This tank holds a floor robot's clean water, forms the rear of its body, and pulls out backward. Datum: robot centre at floor level; y rearward, z up, mm.

- 10 litres, with detergent; 2,000 a year.
- Stands on a deck at z 195, under a cover at z 439. The deck's edge stands 14 inside the body's outline and drops to z 165; ahead of y 46, side blocks reach x ±231.
- Straddles a column: x ±110, back to y 140.
- The front shell ends at y 10 at z 198, leaning back 0.55°.
- Flush with the body: half-width 240, rear 250, corners R170 at z 198; 194, 185, R106 at z 439.
- Valve plug, 13.9 diameter, facing forward at x 140, z 213.
- Filler neck, 35.9 diameter; cap 45 across, 18.5 high.
- A sprung tongue at z 439 to 441 holds it by an eye 17 wide, y 160 to 169.3.
- Two grips, 70 × 48, at the rear corners, z 411; fingers need 22 depth.

The neighbours leave a U round the column. I mould it in ABS as an upturned trough, open below, so one core forms the whole inside. A 3 mm ABS sheet welded on closes it. The leaning walls give the outside its draft, and only the outlet needs a slide.

Walls are 3 mm; the outer one thickens to 5 at its foot, over the lowest 12, for the weld. The gap to the column is 1.5 mm at the bottom and grows with the draft to 4.4 at the top. The front face keeps 0.6 from the shell. The room inside comes to about 11.0 litres, of which 10.5 can be filled: air stays trapped above the filler's lower edge, z 415. About 1 litre lies below the outlet's centre and stays behind, so of 10 litres filled in, about 9 reach the valve. These are estimates, to be tested by filling and draining.

The filler sits in a well 54 wide with its floor at z 418, so the cap ends at 436.5, under the cover. Two recesses, 22 deep and open at the top, take the grips without piercing the tank.

Three teeth, 5 mm high, stand in the tongue's eye. Their 30 degree ramps lift it as the tank goes in; their square backs hold with 0.3 play. A pocket behind them lets fingers raise the tongue. An apron, 2 mm thick at its root and thinner below, hangs to z 182 round the deck's edge, from y 48 back.

The model, in CadQuery:

```python
"""Clean tank."""

import math
import cadquery as cq

SIDES = (-1, 1)  # right, left
WALL, DRAFT = 3, 0.7  # of the mouldings
# plans: half, front, rear, front_r, rear_r, bow
BASE = (240, -250, 250, 125, 170, 1300)
HEAD = (194, -204, 185, 96, 106, 1254)
FACE_ANGLE = 4.2  # so far to each side, the front is a true cone
PLATFORM_Z = 195
WAIST_Z = 198
NECK_Z = 439
SEAM_Y = 10  # where the front shell ends and the clean tank begins
COUPLING_X = 140
COUPLING_Z = 213
TOWER_HALF = 110
TOWER_REAR = 140
TOWER_R = 3
TANK_Z, TANK_TOP, TANK_STEP_Y, TANK_GAP = 182, 437, 48, 0.6
GRIP_ANGLE, GRIP_Z, GRIP_PLATE, GRIP_DEPTH, GRIP_BELOW = 25, 411, (70, 48), 22, 50
CATCH_Y = 173
CATCH_W = 60
CATCH_Z = 426
TEETH_X, TOOTH_T, TOOTH_Y, TOOTH_TOP = (-5, 0, 5), 2.2, (159, 169), 442  # the latch's tongue drops over them
FILLER_AT, FILLER_WELL, FILLER_Z, FILLER_D, OUTLET_D = (153, 47), 54, 418, 36, 14
TANK_SPOTS, SPOT_D = [(s * 146, 110) for s in SIDES], 13
APRON_T, WELD_LAND = 2, (2.5, 5)  # the bottom laps the wall's foot between these offsets


def lean(height, angle=DRAFT):
    return abs(height) * math.tan(math.radians(angle))


def body_plan(z):
    """The tapered body's outline at height z."""
    t = max(z - WAIST_Z, 0) / (NECK_Z - WAIST_Z)
    return tuple(a + (b - a) * t for a, b in zip(BASE, HEAD))


def grown(plan, out):
    half, front, rear, front_r, rear_r, bow = plan
    return half + out, front - out, rear + out, front_r + out, rear_r + out, bow + out


def seam(z):
    """The seam between shell and tank leans with the tank's draft."""
    return SEAM_Y + (z - WAIST_Z) * lean(1, 0.55)


def polar(r, angle, centre=(0, 0)):
    return centre[0] + r * math.cos(math.radians(angle)), centre[1] + r * math.sin(math.radians(angle))


def about(middle, size):
    return middle - size / 2, middle + size / 2


def on_grip(side):
    half, _, rear, _, rear_r, _ = body_plan(GRIP_Z)
    u, v = polar(1, GRIP_ANGLE)
    x, y = polar(rear_r, GRIP_ANGLE, (half - rear_r, rear - rear_r))
    return cq.Plane(origin=(side * x, y, GRIP_Z), xDir=(-v, side * u, 0), normal=(side * u, v, 0.2))


def rounded_wire(points, z=0, plane="XY"):
    """A closed wire through (x, y) or (x, y, corner radius)."""
    corners = []
    for before, here, after in zip(points[-1:] + points[:-1], points, points[1:] + points[:1]):
        p, r = cq.Vector(*here[:2]), here[2] if len(here) > 2 else 0
        if r:
            a, b = ((cq.Vector(*q[:2]) - p).normalized() for q in (before, after))
            half = a.getAngle(b) / 2
            corner = [p + a * (r / math.tan(half)), p + (a + b).normalized() * (r / math.sin(half) - r), p + b * (r / math.tan(half))]
        else:
            corner = [p]
        corners.append([(q.x, q.y) for q in corner])
    path = cq.Workplane(plane).workplane(offset=z).moveTo(*corners[0][0])
    for i, corner in enumerate(corners):
        if i:
            path = path.lineTo(*corner[0])
        if len(corner) > 1:
            path = path.threePointArc(*corner[1:])
    return path.close().val()


def outline(plan, z=0, out=0):
    half, front, rear, front_r, rear_r, bow = grown(plan, out)
    turn = math.degrees(math.asin((half - front_r) / (bow - front_r)))
    nose, tail = polar(bow - front_r, turn - 90, (0, front + bow)), (half - rear_r, rear - rear_r)
    bowed = [polar(bow, a - 90, (0, front + bow)) for a in (FACE_ANGLE, (FACE_ANGLE + turn) / 2, turn)]
    flank = [bowed, [polar(front_r, a, nose) for a in (turn - 90, -45, 0)], [(half, nose[1]), (half, tail[1])], [polar(rear_r, a, tail) for a in (0, 45, 90)]]
    other = [[(-x, y) for x, y in run[::-1]] for run in flank[::-1]]
    runs = [[other[-1][-1], (0, front), flank[0][0]], *flank, [flank[-1][-1], other[0][0]], *other]
    path = cq.Workplane("XY", origin=(0, 0, z)).moveTo(*runs[0][0])
    for run in runs:
        path = path.threePointArc(*run[1:]) if len(run) > 2 else path.lineTo(*run[1])
    return path.close().val()


def loft(*sections, plane="XY"):
    """A ruled solid through (z, points) sections."""
    return cq.Workplane(obj=cq.Solid.makeLoft([rounded_wire(points, z, plane) for z, points in sections], True))


def block(xs, ys, zs, r=0, draft=0):
    """A block between limits, with corner radius r; its draft narrows it toward the second z."""
    (x0, x1), (y0, y1) = xs, ys

    def ring(e):
        return [(x, y, r and r - e) for x, y in ((x0 + e, y0 + e), (x1 - e, y0 + e), (x1 - e, y1 - e), (x0 + e, y1 - e))]

    return loft((zs[0], ring(0)), (zs[1], ring(lean(zs[1] - zs[0], draft))))


def drum(plan, *rows):
    """A solid through (z, offset) sections of a plan outline."""
    wires = [outline(plan(z) if callable(plan) else plan, z, out) for z, out in rows]
    return cq.Workplane(obj=cq.Solid.makeLoft(wires, True))


def behind_seam(gap=0):
    """All that lies behind the seam."""
    return loft(*((z, [(-400, seam(z) + gap), (400, seam(z) + gap), (400, 400), (-400, 400)]) for z in (100, 700)))


def grip_recess(side, grow=0, reach=30):
    """Open at the top; it widens outward and upward, for draft."""
    half, floor = GRIP_PLATE[0] / 2 + 0.4 + grow, -GRIP_DEPTH - grow

    def ring(e):
        low = -GRIP_BELOW - grow - 2 * e
        return [(-half - e + 0.8, low, 3 + grow), (half + e - 0.8, low, 3 + grow), (half + e + 0.8, 60), (-half - e - 0.8, 60)]

    return loft((floor, ring(0)), (reach, ring(lean(reach - floor))), plane=on_grip(side))


def tank_notch(grow, zs):
    """The room that the tank leaves for the column (TOWER in the names)."""
    half, rear = (size + 1.5 + grow + (zs[1] - WAIST_Z) * lean(1) for size in (TOWER_HALF, TOWER_REAR))
    return block((-half, half), (-100, rear), zs[::-1], TOWER_R + 6 + grow, DRAFT)


def filler_well(grow):
    r, depth = FILLER_WELL / 2 + grow, NECK_Z - FILLER_Z + grow
    return cq.Workplane(obj=cq.Solid.makeCone(r, r - lean(depth, 1.5), depth, cq.Vector(*FILLER_AT, NECK_Z), cq.Vector(0, 0, -1)))


def tank_body(inset=0):
    """The clean tank's outer body, or the room inside it."""
    if inset:
        foot = -WELD_LAND[1] * inset / WALL
        body = drum(body_plan, (WAIST_Z - 2, foot), (WAIST_Z, foot), (WAIST_Z + 12, -1.05 * inset), (TANK_TOP - inset, -1.05 * inset))
    else:
        body = drum(body_plan, (WAIST_Z, 0), (TANK_TOP - 1.5, 0), (TANK_TOP, -1.5))
    body = body.intersect(behind_seam(TANK_GAP + inset)).cut(tank_notch(inset, (TANK_Z, NECK_Z)))
    for side in SIDES:
        body = body.cut(grip_recess(side, inset))
    catch = block(about(0, CATCH_W + 2 * inset), (CATCH_Y - inset, 230), (NECK_Z, CATCH_Z - inset), 3 + inset, 1.5)
    return body.cut(catch).cut(filler_well(inset))


TANK_OUTLET = cq.Plane(origin=(COUPLING_X, seam(COUPLING_Z) + TANK_GAP, COUPLING_Z), xDir=(1, 0, 0), normal=(0, -1, lean(1, 0.55)))


def tank_outlet(reach=5):
    return cq.Workplane(TANK_OUTLET).workplane(offset=-WALL - 1).circle(OUTLET_D / 2).extrude(WALL + 1 + reach)


def make_clean_tank():
    # the apron hangs round the deck's edge, and ends at the deck's side blocks
    apron = (
        drum(BASE, (TANK_Z, -0.7), (TANK_Z + 2, -0.25), (WAIST_Z, 0))
        .cut(drum(BASE, (TANK_Z - 1, 0.2 - APRON_T), (WAIST_Z, -APRON_T)))
        .intersect(behind_seam(TANK_GAP))
        .cut(block((-300, 300), (-300, TANK_STEP_Y), (TANK_Z - 1, PLATFORM_Z + 0.5), draft=2))
    )
    filler = cq.Workplane("XY", origin=(0, 0, FILLER_Z - WALL)).pushPoints([FILLER_AT]).circle(FILLER_D / 2).extrude(WALL)
    spots = cq.Workplane("XY", origin=(0, 0, TANK_TOP - 0.5)).pushPoints(TANK_SPOTS).circle(SPOT_D / 2).extrude(0.5)
    tank = tank_body().cut(tank_body(WALL)).cut(tank_outlet()).cut(filler).cut(spots)
    # a ramp of 30 degrees ahead, square behind
    tooth = loft(*(
        (z, [(-t, y0), (t, y0), (t, y1), (-t, y1)])
        for z, t, y0, y1 in (
            (TANK_TOP, TOOTH_T / 2, *TOOTH_Y),
            (TOOTH_TOP, TOOTH_T / 2 - 0.1, TOOTH_Y[1] - 1.3, TOOTH_Y[1] - 0.05),
        )
    ))
    for x in TEETH_X:
        tank = tank.union(tooth.translate((x, 0, 0)))
    return tank.union(apron)


result = make_clean_tank()
```
